A centrifugal fan draws air through a round opening in its support plate. This ring leads the air from there into the turning wheel. Depths run back from the plate's front face.
- Flow: 6,000 m³/h against 1,000 Pa, air from -25 to +40 °C, with condensation at times.
- Plate: 340 mm opening, with six M6 threads on a 374 mm circle round it. The ring may cover the plate out to 420 mm diameter.
- Wheel: its eye has a 284 mm bore that begins 79.5 mm deep. It turns at 2,750 rpm and sags 0.5 mm.
- The ring must reach into the eye, leak little and never touch. The fitter centres it on the wheel, by up to 1 mm each way.
- A pressure tap with a 6 mm shank sits at the narrowest place.
- 4,000 a year.

The ring has to turn the air in smoothly and seal against a moving wheel without contact. I spin it from 1.5 mm galvanised DX51D, which stands up to the condensation.

The throat is 266 mm wide, so the air passes at 1.67 / (π/4 × 0.266²) = 30 m/s. The mouth is therefore rounded at 26 mm and the throat at 78 mm. Behind the throat the ring widens again, towards the wheel's outward turn. A solid mandrel would be trapped there, so the mandrel is split.

The ring ends 82.5 mm deep, 3 mm inside the eye. It measures about 279 mm outside at that end, which leaves 2.6 mm of radial gap, or 2.1 mm after the sag.

The six screw holes are 8 mm for M6, which gives the 1 mm of adjustment. A 6.2 mm hole at the throat takes the tap. The flange has twelve sides, 392 mm across flats, and six spare 4 mm holes.

The model, in FreeCAD:

```python
"""Inlet ring."""

import math

import FreeCAD as App
import Part
from FreeCAD import Vector

PLATE = 500
RING_T, RING_END, RING_FLATS, RING_SCREW_R, RING_SCREW_ANGLE, RING_HOLE_D, RING_SPARE_D = 1.5, 82.5, 392, 187, 20, 8, 4
RING = [(198.5, -RING_T), (156, -RING_T), (124, 44), (140.5, 90)], [26, 78]  # air side: corners (r, z), their radii
NIPPLE_HOLE = 6.2


def circle_of(radius, count, start=0):
    angles = [math.radians(start + i * 360 / count) for i in range(count)]
    return [Vector(radius * math.cos(a), radius * math.sin(a), 0) for a in angles]


RING_SCREWS = circle_of(RING_SCREW_R, 6, RING_SCREW_ANGLE)
RING_SPARES = circle_of(RING_SCREW_R, 6, RING_SCREW_ANGLE + 30)


def drills(places, d):
    return [Part.makeCylinder(d / 2, 2 * PLATE, p - Vector(0, 0, PLATE)) for p in places]


def corner_arcs(profile):
    """Each corner's arc: centre, radius, and unit vectors from the centre to its start, middle and end."""
    points = [Vector(r, 0, z) for r, z in profile[0]]
    arcs = []
    for a, b, c, radius in zip(points, points[1:], points[2:], profile[1]):
        back = (a - b).normalize()
        ahead = (c - b).normalize()
        inward = (back + ahead).normalize()
        half = back.getAngle(ahead) / 2
        centre = b + inward * (radius / math.sin(half))
        start = (b + back * (radius / math.tan(half)) - centre).normalize()
        end = (b + ahead * (radius / math.tan(half)) - centre).normalize()
        arcs.append((centre, radius, (start, inward * -1, end)))
    return arcs


def meridian(profile, t=0):
    """The edges of the rounded profile, moved by t towards the centres of its arcs."""
    arcs = corner_arcs(profile)
    first, last = [Vector(r, 0, z) for r, z in (profile[0][0], profile[0][-1])]
    point = first - arcs[0][2][0] * t
    edges = []
    for centre, radius, directions in arcs:
        start, middle, end = [centre + d * (radius - t) for d in directions]
        edges.append(Part.LineSegment(point, start).toShape())
        edges.append(Part.Arc(start, middle, end).toShape())
        point = end
    edges.append(Part.LineSegment(point, last - arcs[-1][2][2] * t).toShape())
    return edges


def dished(profile, t):
    """A round piece of sheet; the profile is one of its faces."""
    near = meridian(profile)
    far = meridian(profile, t)
    first = Part.makeLine(far[0].Vertexes[0].Point, near[0].Vertexes[0].Point)
    last = Part.makeLine(near[-1].Vertexes[-1].Point, far[-1].Vertexes[-1].Point)
    section = Part.Face(Part.Wire(near + [last] + far[::-1] + [first]))
    return section.revolve(Vector(0, 0, 0), Vector(0, 0, 1), 360)


def tap_seat():
    """On the air side of the ring's narrowest place."""
    centre, radius, _ = max(corner_arcs(RING), key=lambda arc: arc[1])
    return Vector(radius - centre.x, 0, centre.z)


seat = tap_seat()
part = dished(RING, RING_T)

corners = circle_of(RING_FLATS / 2 / math.cos(math.pi / 12), 12, RING_SCREW_ANGLE)
outline = Part.Face(Part.makePolygon(corners + corners[:1]))
outline.translate(Vector(0, 0, -RING_END))
part = part.common(outline.extrude(Vector(0, 0, 2 * RING_END)))

holes = drills(RING_SCREWS, RING_HOLE_D)  # wide, to centre the ring in the wheel
holes += drills(RING_SPARES, RING_SPARE_D)
holes.append(Part.makeCylinder(NIPPLE_HOLE / 2, 4 * RING_T, seat + Vector(2 * RING_T, 0, 0), Vector(-1, 0, 0)))

result = part.cut(holes)
Part.show(result)
```
